On each side of a robot's elbow, a small marker shows where the joint's axis lies, so that a student can set the point of a measuring tool on it. It sits in a black plastic cover, in a round recess 22 mm across and 2 mm deep, with a 10 mm hole through the 3 mm of wall below. The mark should lie within 0.3 mm of the hole's centre, and the marker may stand no more than 1 mm out of the cover. It carries no load but a finger's push, and 200 are needed a year.

A bright metal marker is easy to find on a dark cover, and a measuring point doesn't wear it as it would plastic. I turn it from 6061 bar in one setting, so the mark and the stem share one centre.

The stem is 9.6 mm across in the 10 mm hole. The gap leaves room for epoxy, and puts the mark at most 0.2 mm off centre. It is 3 mm long and ends flush with the inside of the wall; a small chamfer leads it in.

The head is 16 mm across, which gives a 3 mm ring to bond on and leaves 3 mm of recess round it. It is 2.5 mm high, so it stands 0.5 mm proud, and its edge is chamfered 1 mm. The mark is a 90° cone, 4 mm wide and 2 mm deep, in which a point centres itself.

CAD program (CadQuery, mm):

```python
"""Axis plug. The bright plug on the J3 axis, bonded into its cover with epoxy."""

import cadquery as cq

LEAD_IN = 0.5  # chamfer on the stem's end
PLUG_D = 16
PLUG_HEAD = 2.5
PLUG_MARK = 4
PLUG_STEM_D = 9.6
PLUG_STEM = 3

head, stem = PLUG_D / 2, PLUG_STEM_D / 2
plug = (
    cq.Workplane("XZ")
    .polyline([
        (0, -PLUG_STEM),
        (stem - LEAD_IN, -PLUG_STEM),
        (stem, LEAD_IN - PLUG_STEM),
        (stem, 0),
        (head, 0),
        (head, PLUG_HEAD - 1),
        (head - 1, PLUG_HEAD),
        (PLUG_MARK / 2, PLUG_HEAD),
        (0, PLUG_HEAD - PLUG_MARK / 2),
    ])
    .close()
    .revolve(360, (0, 0, 0), (0, 1, 0))
)

result = plug
```
